An isolated power supply passes all its 800 W through this part, at around 120 kHz. 40,000 a year.

- Primary: 195 V, half of a 390 V bus. Secondary: two halves of 53.5 V with a common tap. The resonant circuit needs an inductance of 90 uH at the primary.
- 4 kV between primary and secondary.
- Loss of 10 W at most, in an air stream along x.
- Board holes of 2.1 mm, from the part's centre: primary at x ±9, y 15.25; secondary at x -10, 0 and 10, y -15.25.
- Room on the board: x ±16.5, y -24 to 18. The lid's lining is 34.6 mm above the board.
- It is soldered in, and must also stand on its own base while that is done.

A PQ32/30 ferrite core packs this power into the room: 32 x 22 mm in plan and 30 mm high. It stands 3 mm off the board and ends at 33 mm, 1.6 mm under the lining. Larger cores of the family would overrun the 33 mm length.

The core's window is 27.5 mm wide and 21 mm high. The round winding in it measures 26.6 mm, and its sides are open to the air. Turns of 22 to 6 and 6 give 195 x 6 / 22 = 53 V. The core is gapped to give the 90 uH. Loss is put at 8 W, to be tested.

Two rails of the winding former, 30 x 6 x 7 mm, stand on the board beyond the core and form the base. Primary pins are in one and secondary pins in the other, 30.5 mm apart, which keeps the two circuits well separated at the board. In the winding they lie close together, so the order must ask for reinforced insulation between them and a 4 kV test of each piece. The pins are 1.8 mm thick for the output current. The part is bought, wound to order.

CAD program (CadQuery, mm):

```python
"""Transformer."""

import cadquery as cq

LEAD = 3
d, pins = 1.8, [(-9, 15.25), (9, 15.25), (10, -15.25), (0, -15.25), (-10, -15.25)]  # diameter, and places from pin 1 on

core = (
    cq.Workplane("XY", origin=(0, 0, 3))
    .rect(32, 22)
    .extrude(30)
    .cut(cq.Workplane("XY", origin=(0, 0, 7.5)).rect(27.5, 22).extrude(21))
)
winding = cq.Workplane("XY", origin=(0, 0, 7.5)).circle(13.3).extrude(21)
pin_rows = cq.Workplane("XY").rarray(1, 28, 1, 2).rect(30, 6).extrude(7)
leads = cq.Workplane("XY", origin=(0, 0, -LEAD)).pushPoints(pins).circle(d / 2).extrude(LEAD)

transformer = core.union(winding).union(pin_rows).union(leads)

result = transformer
```
